Each of a robot's four large servo motors needs a piece between it and the joint, so 1,200 are made a year. The joint side has a flat face with a 130 mm bore and four M10 threads on a 152 mm circle; at three of the four places a sleeve with a 116 mm bore, its mouth 13 mm below that face, has to centre the motor. The motor's flange sits 55 mm above the face. It is 176 mm square, with a 114.3 mm pilot 3 mm high and four M12 screws on a 200 mm circle. The gear on its shaft has a 70 mm sealing surface from 9 to 49 mm above the face, and the grease below must not reach the motor. The motor weighs 27.5 kg and gives up to 105 N m, in any position.

Everything that matters here is concentric, so the part is turned from aluminium 6061-T6 bar and then milled 180 mm square to match the motor.

The nose has two steps. A 129.9 mm step with an O-ring groove seals in the joint's bore. A 116 mm tip beyond it enters the sleeve with a light press and does the centring. The motor's pilot has only 0.02 mm of play.

A 90 mm bore holds a 70 x 90 x 10 shaft seal, 20 mm above the joint face. Below it, an M6 port in the side lets grease into the joint.

The joint's screws lie inside the motor's outline, so their heads are sunk 11 mm and the motor covers them. The M12 threads are 20 mm deep and stay in the thick square flange.

CAD program (build123d, mm):

```python
"""Motor adapter."""

import math
from collections import namedtuple
from build123d import *

Round = namedtuple("Round", "start outside inside cones", defaults=[(), ()])  # a turned shape: rows of (diameter, up to z); long lead-ins as (side, z, across, along)
OUT, IN = 1, -1
Bolts = namedtuple("Bolts", "size points grip length sunk", defaults=[0])  # grip: what the screw clamps; sunk: its counterbore
Holes = namedtuple("Holes", "kind d depth at points")  # at: the face, its z pointing out of the metal


def ring(circle, count, start=0):
    return [(circle / 2 * math.cos(a), circle / 2 * math.sin(a)) for a in (math.radians(start + 360 * k / count) for k in range(count))]


PILOT, SNUG = 0.12, 0.01  # off a large spigot in a milled bore; off the bore or onto the shaft where a ring or hub is pressed
CLOSE = 0.02  # play of a large motor's pilot in its adapter, and of a gear on its motor's shaft
EDGE = 0.5  # lead-in chamfer of turned pieces
CLEARANCE = {3: 3.4, 4: 4.5, 5: 5.5, 6: 6.6, 8: 9, 10: 11, 12: 13.5, 16: 17.5, 20: 22}
HEAD = {3: 5.5, 4: 7, 5: 8.5, 6: 10, 8: 13, 10: 16, 12: 18, 16: 24}  # ISO 4762
PITCH = {3: 0.5, 4: 0.7, 5: 0.8, 6: 1, 8: 1.25, 10: 1.5, 12: 1.75, 16: 2, 20: 2.5}
GLAND_DEPTH = 2.4
GLAND_WIDTH = 4.15
PORT = 6
PASSAGE = 5
PLUG = 8
Motor = namedtuple("Motor", "frame flange stator brake cap cap_d pilot circle screw shaft shaft_end key rotor plug encoder_side")
LARGE_MOTOR = Motor(176, 20, 135, 178, 230, 104, 114.3, 200, 12, 35, 79, (10, 3, 3.3, 45), 84, 44, 0)
HUB_BORE = 130
SLEEVE_BORE = 116
ADAPTER = Round(-24, [(SLEEVE_BORE + SNUG, -12), (HUB_BORE - PILOT, -8), (HUB_BORE - 2 * GLAND_DEPTH, -8 + GLAND_WIDTH), (HUB_BORE - PILOT, 0), (176, 35), (232, 55)], [(74, 20), (90, 49), (LARGE_MOTOR.pilot + CLOSE, 55)])
ADAPTER_SQUARE = 180
ADAPTER_PORT_AT = 10
ADAPTER_PORT_ANGLE = 22.5
ADAPTER_BOLTS = Bolts(10, ring(152, 4), 44, 60, 11)
LARGE_MOTOR_BOLTS = Bolts(12, ring(LARGE_MOTOR.circle, 4, 45), LARGE_MOTOR.flange, 40)
X, Y, Z = Vector(1, 0, 0), Vector(0, 1, 0), Vector(0, 0, 1)
HERE = Location()
CUT = Mode.SUBTRACT


def facing(origin, z, x):
    return Plane(origin, x, z).location


def up(z):
    return Pos(0, 0, z)


def spin(angle):
    return Rot(0, 0, angle)


def end(shape):
    return shape.outside[-1][1]


SIDE = facing((0, 0, 0), -Y, X)  # sketches in (x, z), seen from the near side


def outline(points):
    """A polygon; a third number rounds that corner."""
    with BuildSketch() as flat:
        Polygon(*[p[:2] for p in points], align=None)
        for x, y, *radius in points:
            if radius:
                fillet(flat.vertices().sort_by_distance((x, y, 0))[0], radius[0])
    return flat.sketch


def brick(a, b, z0, z1, at=HERE, mode=Mode.ADD):
    with Locations(at * up((z0 + z1) / 2)):
        Box(a, b, abs(z1 - z0), mode=mode)


def turned(profile, at=HERE, mode=Mode.ADD):
    """Revolves points (r, z) about the frame's z."""
    revolve(at * SIDE * outline(profile), Axis.Z.located(at), mode=mode)


def contour(shape):
    """The outside and the inside of a turned shape as points (r, z), with lead-in chamfers; grooves and screw holes keep sharp edges."""
    sides, cones = [], {(side, z): size for side, z, *size in shape.cones}
    for rows, out in ((shape.outside, OUT), (shape.inside or [(0, end(shape))], IN)):
        starts, points = [shape.start] + [z for _, z in rows], []
        near = [-out * 1000, *(d for d, _ in rows), -out * 1000]
        groove = [False, *(z1 - z0 < 4.2 and out * (near[k] - d) > 0 < out * (near[k + 2] - d) for k, ((d, z1), z0) in enumerate(zip(rows, starts))), False]
        for k, ((d, z1), z0) in enumerate(zip(rows, starts)):
            for z, way, j in ((z0, 1, k), (z1, -1, k + 2)):
                across, along = cones.get((out, z), (EDGE, EDGE))
                chamfered = d > (0 if out > 0 else 15) and out * (d - near[j]) > 3 * EDGE and z1 - z0 > 3 * EDGE and not groove[j]
                points += [(d / 2 - out * across, z), (d / 2, z + way * along)][::way] if chamfered else [(d / 2, z)]
        sides.append(points)
    return sides


def lathe(shape, at=HERE, mode=Mode.ADD):
    outside, inside = contour(shape)
    turned(outside + inside[::-1], at, mode)


def clear(bolts, at):
    """The clearance holes of a screwed joint, with their counterbores."""
    holes = [Holes("drill", CLEARANCE[bolts.size], bolts.sunk + bolts.grip, at, bolts.points)]
    return holes + [Holes("sink", HEAD[bolts.size] + 1.5, bolts.sunk, at, bolts.points)] * bool(bolts.sunk)


def tapped(bolts, at, depth=None):
    return [Holes("tap", bolts.size, depth or bolts.length - bolts.grip + 3 * PITCH[bolts.size], at, bolts.points)]


def port(kind, at, length):
    """The thread of a nipple ("tap") or of an outlet plug ("fine"), and the passage behind it."""
    return [Holes("drill", PASSAGE, length, at, [(0, 0)]), Holes(kind, PORT if kind == "tap" else PLUG, 10, at, [(0, 0)])]


def bore_holes(patterns):
    for holes in patterns:
        with Locations([holes.at * Pos(*p, -holes.depth / 2) for p in holes.points]):
            Cylinder(holes.d / 2, holes.depth, mode=CUT)


ADAPTER_PORT = spin(ADAPTER_PORT_ANGLE) * facing((ADAPTER.outside[-2][0] / 2 - 4, 0, ADAPTER_PORT_AT), X, Z)
ADAPTER_HOLES = [*clear(ADAPTER_BOLTS, up(end(ADAPTER))), *tapped(LARGE_MOTOR_BOLTS, up(end(ADAPTER)), end(ADAPTER) - ADAPTER.outside[-2][1])]
ADAPTER_PORT_HOLES = [Holes("sink", 12, 4, ADAPTER_PORT * up(4), [(0, 0)]), *port("tap", ADAPTER_PORT, 47.5)]

with BuildPart() as adapter:
    lathe(ADAPTER)
    brick(ADAPTER_SQUARE, ADAPTER_SQUARE, ADAPTER.start, end(ADAPTER), mode=Mode.INTERSECT)
    bore_holes(ADAPTER_HOLES + ADAPTER_PORT_HOLES)

result = adapter.part
```
